The mains breaker of a bench induction heater is worked from outside, through a window in the rear panel. This part holds it there.

- Datum: the breaker's middle on the panel's inner face; x to the right seen from the cabinet's front.
- Breaker: 35.6 mm wide, 85 mm high. From the rail's face to its shoulder it measures 44 mm. The shoulder must lie 0 to 1 mm behind the panel.
- Rail: 35 mm high, 7.5 mm deep, 37 mm long, with M4 studs at x = ±10 mm.
- The terminals are at the breaker's top and bottom. They are wired before the breaker goes in, and the panel then hides their screws.
- Panel: 4.5 mm holes at x = ±33 mm, screwed from outside, with no access for a spanner inside.
- A mains loom passes on the right, 34 mm in from the panel, and is tied there.
- The panel's side flange is at x = 53 mm.
- A hand may lean on the breaker with 50 N.
- 200 a year, indoors.

A hat section puts the rail behind the breaker and both fixings beside it, so the breaker can be wired first and go in with its bracket as one unit. It is laser cut from 1.52 mm galvanised steel and takes four bends.

The inside depth is 52 mm. Less 7.5 mm of rail and 44 mm of breaker, that leaves the shoulder 0.5 mm behind the panel. The legs stand 41 mm apart inside. Between their bend radii 37.9 mm stays flat, just enough for the 37 mm rail. The strip is 40 mm high, which backs the 35 mm rail but leaves the terminals at both ends of the breaker open.

The feet have 5.4 mm holes for clinch nuts, since no spanner gets behind them. Even if one foot takes all 50 N, it bends at its hole with 50 x 11.8 / (34.6 x 1.52² / 6) = 44 MPa, which is low for steel. Two slots in the right leg leave a bridge for the loom's tie.

CAD program (build123d, mm):

```python
"""Breaker bracket. A hat section; its feet lie on z = 0."""

from build123d import *

CLEAR = {3: 3.4, 4: 4.5, 5: 5.5, 6: 6.6}  # ISO 273 medium
CLINCH_HOLE = {3: 4.2, 4: 5.4, 5: 6.4, 6: 8.7}
T = 1.52  # the sheet's thickness; bent at an inside radius of T
R = 2 * T  # outside radius of a bend
RAIL_PITCH = 20
BRACKET_W, BRACKET_H, BRACKET_D, BRACKET_SPAN, BRACKET_PITCH = 44, 40, 52, 84, 66
TIE_BRIDGE, TIE_SLOT_W, TIE_SLOT_L = 4, 2, 6
BRACKET_TIE = 34  # from the panel, on the bracket's right leg
X = Vector(1, 0, 0)
Z = Vector(0, 0, 1)
SIDES = (1, -1)


def block(x0, x1, y0, y1, z0, z1):
    return Solid.make_box(abs(x1 - x0), abs(y1 - y0), abs(z1 - z0), Plane((min(x0, x1), min(y0, y1), min(z0, z1))))


def rod(d, length, at, along):
    return Solid.make_cylinder(d / 2, length, Plane(at, z_dir=along))


def flange(at, out, up, length, height):
    """A square bend and its leg. at: the middle of the line on the outer face where the bend begins; height: over the outer face."""
    with BuildPart() as bent:
        with BuildSketch(Plane(at, x_dir=out, z_dir=out.cross(up))):
            with Locations((0, R)):
                Circle(R)
                Circle(R - T, mode=Mode.SUBTRACT)
            Rectangle(R, R, align=Align.MIN, mode=Mode.INTERSECT)
            if height > R:
                with Locations((R - T, R)):
                    Rectangle(T, height - R, align=Align.MIN)
        extrude(amount=length / 2, both=True)
    return bent.part


def tie_slots(plane, x, y, turn):
    """To be cut from the sheet that lies under plane."""
    with BuildPart() as slots:
        with BuildSketch(plane), Locations(Pos(x, y) * Rot(0, 0, turn)), GridLocations(0, TIE_BRIDGE + TIE_SLOT_W, 1, 2):
            SlotOverall(TIE_SLOT_L, TIE_SLOT_W)
        extrude(amount=-T)
    return slots.part


with BuildPart() as bracket:
    add(block(R - BRACKET_W / 2, BRACKET_W / 2 - R, -BRACKET_H / 2, BRACKET_H / 2, BRACKET_D, BRACKET_D + T))
    for s in SIDES:
        foot = s * (BRACKET_W / 2 - T + R)
        add(flange((s * (BRACKET_W / 2 - R), 0, BRACKET_D + T), X * s, -Z, BRACKET_H, BRACKET_D + T - R))
        add(flange((foot, 0, 0), X * -s, Z, BRACKET_H, R))
        add(block(foot, s * BRACKET_SPAN / 2, -BRACKET_H / 2, BRACKET_H / 2, 0, T))
        add([rod(CLINCH_HOLE[4], T, (s * BRACKET_PITCH / 2, 0, 0), Z), rod(CLEAR[4], T, (s * RAIL_PITCH / 2, 0, BRACKET_D), Z)], mode=Mode.SUBTRACT)
    add(tie_slots(Plane.YZ.offset(BRACKET_W / 2), 0, BRACKET_TIE, 0), mode=Mode.SUBTRACT)

result = bracket.part
```
